Seal and cushion for the round glass of a 150 mm pressure gauge. The glass may touch nothing else. Heights are from the top of the case rim, diameters about the dial axis.

- Glass: 153 mm diameter, 4 mm thick, flat, edge seamed
- Case rim below: a rounded crown of 2.65 mm radius, highest at 153.7 mm diameter; it has to centre the window
- Bezel above: flat underside at 7.2 mm, open inside 145 mm diameter
- The bezel's lugs leave 156.6 mm to pass through
- Nothing of the seal may show in the bezel's opening
- The bezel is twisted on by hand, so the clamping force should stay below about 300 N
- Keeps out dust and hose water; sees no process pressure
- −40 to +60 °C
- The glass is changed in a workshop with hand tools
- 20,000 a year

One ring has to seal both faces of the glass, cover its edge and centre it. I make it a channel, compression moulded in cold-resistant NBR. It stretches 4% to go over the glass, and peels off again when the glass is changed.

The channel laps 3 mm over each face, which puts its bore at 147 mm, hidden behind the bezel. A 1.2 mm web round the edge makes it 155.4 mm outside, so it passes the lugs with 0.6 mm a side.

The lower lip has a 30° cone. It touches the crown at 151 mm diameter and centres the window as it is pressed down. The lip is 2 mm thick there and gives 0.25 mm.

On top, a bead 1 mm wide and 1.2 mm high meets the bezel and gives 0.4 mm. Pressing the whole 3.2 mm wide flat by as much would take far more force. I estimate 275 N in all, still to be tested.

CAD program (OpenSCAD, mm):

```openscad
// Window gasket, at its free size. z = 0 is the lower face of the glass,
// which lies 1.4 mm above the top of the case rim once the bezel is on; z points to the bezel.

$fn = 96;

SHEET = 0.8;
CASE_R = 75;
RIM_R = 79.5;
CROWN = (RIM_R - CASE_R + SHEET) / 2;
GLASS_D = 153;  // with its gasket it passes between the bezel's lugs
GLASS_T = 4;
GASKET_WEB = 1.2;
GASKET_LAP = 3;
GASKET_LIP = 2;
GASKET_CONE = 30;
GASKET_FOOT = 2.7;
GASKET_TOP = 1;
BEAD_R = 75.3;  // the bezel bears on a narrow bead
BEAD_W = 1;
BEAD_H = 1.2;
SEAT_R = RIM_R - CROWN * (1 + sin(GASKET_CONE));

bore = GLASS_D / 2 - GASKET_LAP;
edge = GLASS_D / 2 + GASKET_WEB;
top = GLASS_T + GASKET_TOP;
slope = tan(GASKET_CONE);

module window_section() {
    square([GLASS_D / 2, GLASS_T]);
}

module bead_section() {
    hull()
        for (side = [-1, 1])
            translate([BEAD_R, top + side * (BEAD_H - BEAD_W / 2)])
                circle(d = BEAD_W);
}

module body_section() {
    hull() {
        polygon([
            [bore, top],
            [bore, -GASKET_FOOT],
            [SEAT_R - (GASKET_FOOT - GASKET_LIP) / slope, -GASKET_FOOT],
            [edge, (edge - SEAT_R) * slope - GASKET_LIP]
        ]);
        // rounded top outer corner
        translate([edge - GASKET_TOP, top - GASKET_TOP])
            circle(r = GASKET_TOP);
    }
}

// a channel round the glass
module gasket() {
    rotate_extrude($fn = 360)
        difference() {
            union() {
                body_section();
                bead_section();
            }
            window_section();
        }
}

gasket();
```
